Two tapered roller bearings 32008 sit back to back round a 40 mm pin in the eye of a robot's rod. Their outer rings rest against a circlip 2.5 mm thick, with an inside diameter of 59 mm. This part lies inside the circlip, between the small ends of the two inner rings, where the bearing's catalogue allows at most 46 mm across, to keep clear of the cages. It passes a clamping force of up to 80 kN from one to the other, and its thickness sets the bearings' preload, so fitters must be able to choose it to suit each eye. Grease has to get past it to the rollers. The yearly need is 2,400.

With the outer rings 2.5 mm apart, the inner rings need the same gap for neither play nor preload. So 2.5 mm is the nominal thickness, and the ring is ground in steps round it for the fitter to pick from.

The outside is 46 mm, the bearing's limit. At 50 mm, like the sleeves that the seals run on, the ring would be 4 mm over it and could rub on the cages. 46 mm also leaves 6.5 mm to the circlip all round, where grease can pass. The bore is 40.4 mm and clears the pin, since this ring has nothing to centre. At 46 mm outside, the area of about 380 mm² carries 80 kN at 211 MPa, which C45 takes without hardening.

Only the two faces matter. Turning and parting off such thin rings would still leave both faces to be ground, so the blanks are laser-cut from sheet, ground on both sides and blackened.

The model, in build123d:

```python
"""Rod spacer."""

import math
from build123d import *

X = Vector(1, 0, 0)
Y = Vector(0, 1, 0)
STOCK = 3
PITCH = {4: 0.7, 5: 0.8, 6: 1, 8: 1.25, 10: 1.5, 12: 1.75, 16: 2, 20: 2.5, 24: 3}
ROD_BEARING = (40, 68, 19)
ROD_ABUTMENT = 46  # the most that the small end of an inner ring allows, to keep clear of the cage
EYE_SHOULDER = 2.5


def facing(at, way, x_dir=None):
    """A place whose z points the given way."""
    return Plane(at, x_dir=x_dir or (Y if abs(Vector(way).X) > 0.9 else X), z_dir=way).location


def belt(circles, grow=0):
    """The outline that runs anticlockwise round circles (u, v, radius); a negative radius is a hollow."""
    circles = [(Vector(u, v), r + grow) for u, v, r in circles]
    if len(circles) == 1:
        return Wire.make_circle(circles[0][1], Plane(circles[0][0]))
    spans = []
    for (a, ra), (b, rb) in zip(circles, circles[1:] + circles[:1]):
        way = (b - a).normalized().rotate(Axis.Z, math.degrees(math.asin((ra - rb) / (b - a).length)))
        out = Vector(way.Y, -way.X)
        spans.append((a + out * ra, b + out * rb, way))
    edges = []
    for (start, end, way), (onward, _, _) in zip(spans, spans[1:] + spans[:1]):
        edges.append(Edge.make_line(start, end))
        if (onward - end).length > 1e-6:
            edges.append(Edge.make_tangent_arc(end, way, onward))
    return Wire(edges)


def profile(points):
    return Plane.XZ * Face(Wire.make_polygon(points))


def tap_drill(size):
    return round(size - PITCH[size] + 0.01, 1)


def pilot(cut):
    """The drill that makes a hole, or goes before its tap or reamer."""
    return tap_drill(cut.d) if cut.kind == "tap" else round(cut.d - (0.5 if cut.d > 13 else 0.3) * (cut.kind == "ream"), 2)


def drill_depth(cut):
    return cut.depth + (2 * PITCH[cut.d] if cut.kind == "tap" else 0)


def cutters(features):
    """The metal that each feature takes away."""
    solids = []
    for cut in features:
        r, core = cut.d / 2, pilot(cut) / 2
        if cut.kind == "face":
            points = [(cut.was / 2, -3 * STOCK), (r, -3 * STOCK), (r, 0), (cut.was / 2, 0)]
        elif cut.kind == "spigot":
            points = [(r, -STOCK - 1), (r + 18, -STOCK - 1), (r + 18, cut.depth), (r, cut.depth)]
        elif cut.kind == "lead":
            points = [(0, -0.5), (r + cut.depth + 0.5, -0.5), (r - 0.5, cut.depth + 0.5), (0, cut.depth + 0.5)]
        elif cut.kind == "bevel":
            points = [(r - cut.depth - 0.5, -0.5), (r + 0.5, -0.5), (r + 0.5, cut.depth + 0.5)]
        elif cut.kind == "groove":
            points = [(0, 0), (r, 0), (r, cut.depth), (0, cut.depth)]
        elif cut.kind in ("tap", "ream"):
            points = [(0, -1), (r, -1), (r, cut.depth), (core, cut.depth), (core, drill_depth(cut)), (0, drill_depth(cut) + 0.6 * core)]
        else:
            point = 0.6 * r if cut.kind in ("hole", "clamp") else 0
            points = [(0, -STOCK - 1), (r, -STOCK - 1), (r, cut.depth), (0, cut.depth + point)]
        solids.append(facing(cut.at, cut.along) * Solid.revolve(profile(points), 360, Axis.Z))
    return solids


ROD_SPACER = ([(0, 0, ROD_ABUTMENT / 2)], EYE_SHOULDER, [[(0, 0, ROD_BEARING[0] / 2 + 0.2)]])  # outline, thickness and opening


def flat_plate(outline, t, openings=(), features=(), edges=(0, 0)):
    """edges: the chamfers round its underside and its top."""
    with BuildPart() as plate:
        with BuildSketch():
            add(Face(belt(outline)))
            for opening in openings:
                add(Face(belt(opening)), mode=Mode.SUBTRACT)
        extrude(amount=t)
        for end, size in zip((0, -1), edges):
            if size:
                chamfer(plate.faces().sort_by(Axis.Z)[end].outer_wire().edges(), size)
        if features:
            add(cutters(features), mode=Mode.SUBTRACT)
    return plate.part


result = flat_plate(*ROD_SPACER)
```
